A robot charges at 10 A by driving over a dock whose sprung contacts press upward against two pads under its tail, 64 mm apart between centres. Each pad hangs from the flat underside of an insulating block 40 mm wide, 46 mm above the floor, where a copper tube of 10 mm outside and 7 mm inside brings the current and an M6 screw inside it reaches 12.7 mm below the block. The body's lower edge is 35 mm above the floor; the pad must stand at least 5 mm below that edge, keep 25 mm of floor clearance, and let the sprung contacts slide on from the side on mopped floors. We need 400 a year.

The sprung contacts have to climb onto the pad, touch it over a good area, and find clean metal each time. A round disc does this from any direction, however far it is turned on its screw.

I turn it from copper bar, 36 mm in diameter, which stays within the 40 mm block and leaves 28 mm between the two pads. At 18 mm high its face is 28 mm above the floor, 7 below the body's edge.

A 7 mm chamfer runs round the lower edge. It starts level with the body's edge, so a sprung contact that slides along under the body meets a slope and not a corner. A flat of 22 mm remains.

The M6 thread runs right through the disc. It takes the screw's full 12.7 mm, and the screw ends 5.3 mm short of the face. It also lets the disc go on upside down, with a square corner toward the sprung contacts, so whoever fits it must see that the chamfer faces the floor. Nickel plating keeps the damp copper from tarnishing.

CAD program (CadQuery, mm):

```python
"""Charge contact."""

import cadquery as cq

CONTACT_D = 36
CONTACT_H = 18
CONTACT_CHAMFER = 7

result = (
    cq.Workplane("XY")
    .circle(CONTACT_D / 2)
    .extrude(-CONTACT_H)
    .faces("<Z")
    .edges()
    .chamfer(CONTACT_CHAMFER)
    .cut(cq.Workplane("XY").circle(6 / 2).extrude(-CONTACT_H))
)
```
